- Carries the motion of a hand-held pipette's volume dial to its digit counter. One dial turn gives four turns of this gear and ten of the counter.
- Heights, in mm, count from the Ø3.3 shoulder it stands on.
- Axle, fixed: 7.5 high; Ø2.2 up to 1.6, then about Ø1.7, with 0.6° of draft a side.
- Driver, on the dial: POM, 40 teeth, module 0.4, 20°, profile shift -0.3; 10.0 from the axle, heights 5.0 to 8.0.
- Driven pinion: POM, 8 teeth, same module, shift +0.3; 5.6 from the axle, heights -0.2 to 2.7.
- Room: Ø9.1 round the axle. The driver's Ø13.8 foot begins at height 3.0, its click wheel (Ø16.3) at 8.0.
- Load: up to 45 N mm at the dial, so 11.3 N mm here.
- Dry, enclosed, 4 to 40 °C.
- 20,000 a year.

The ratios ask for 10 teeth against the driver and 20 against the counter's pinion, so both gears are moulded as one piece. PA6 is chosen because both mates are POM, and unlike plastics wear less in mesh.

- The 20-tooth wheel is 2.7 mm high and lies under the driver's foot, which overlaps it by 1.2 mm with a gap of 0.3. That keeps the gear on its axle without a clip.
- The 10-tooth gear rises to 7.5 mm and meets 2.5 mm of the driver's face. The tooth force there is 45 / 8 = 5.6 N.
- A shift of +0.3 thickens its roots. Its addendum is cut to 0.9 module, which leaves tips 0.18 mm wide; a full one would leave 0.11.
- The bore follows the stepped axle with 0.1 mm of play. Its Ø2.3 part ends inside the wheel. Carried on through the small gear, it would leave 0.47 mm under the teeth instead of 0.75.

The part in CadQuery (millimetres):

```python
"""Idler gear."""

import cadquery as cq
from math import acos, cos, degrees, radians, sin, tan

DRAFT = 0.6
PLAY = 0.1  # of the bore on its axle, in diameter
MODULE = 0.4
IDLER_TEETH = (10, 20)
SHIFT = 0.3
BACKLASH = 0.06
IDLER_AXLE_D = 1.7
IDLER_STEP_D = 2.2
IDLER_STEP_H = 1.6
IDLER_FACE = 2.7
IDLER_H = 7.5


def polar(radius, angle):
    return radius * cos(radians(angle)), radius * sin(radians(angle))


def gear(z, module, teeth, shift, addendum=1):
    """Involute outline at a height, with a tooth on +x."""
    pitch = module * teeth / 2
    base, tip, root = pitch * cos(radians(20)), pitch + module * (addendum + shift), pitch + module * (shift - 1.25)
    involute = lambda r: degrees(tan(acos(base / r)) - acos(base / r))
    half = lambda r: 90 / teeth + degrees((module * shift * tan(radians(20)) - BACKLASH / 4) / pitch) + involute(pitch) - involute(r)
    middle = (base + tip) / 2
    outline = cq.Workplane("XY", origin=(0, 0, z)).moveTo(*polar(root, -half(base)))
    for k in range(teeth):
        at = k * 360 / teeth
        if k > 0:
            outline = outline.lineTo(*polar(root, at - half(base)))
        outline = (
            outline.lineTo(*polar(base, at - half(base)))
            .threePointArc(polar(middle, at - half(middle)), polar(tip, at - half(tip)))
            .lineTo(*polar(tip, at + half(tip)))
            .threePointArc(polar(middle, at + half(middle)), polar(base, at + half(base)))
            .lineTo(*polar(root, at + half(base)))
        )
    return outline.close()


def peg(z0, z1, d, taper=DRAFT):
    """A drafted pin or core pin of diameter d at z0, narrowing toward z1."""
    return (
        cq.Workplane("XZ")
        .polyline([(0, z0), (d / 2, z0), (d / 2 - abs(z1 - z0) * tan(radians(taper)), z1), (0, z1)])
        .close()
        .revolve(360, (0, 0, 0), (0, 1, 0))
    )


idler = (
    gear(0, MODULE, IDLER_TEETH[1], -SHIFT)
    .extrude(IDLER_FACE)
    .union(gear(IDLER_FACE, MODULE, IDLER_TEETH[0], SHIFT, 0.9).extrude(IDLER_H - IDLER_FACE))
    .cut(peg(0, IDLER_H, IDLER_AXLE_D + PLAY))
    .cut(peg(0, IDLER_STEP_H + 0.2, IDLER_STEP_D + PLAY))
)

result = idler
```
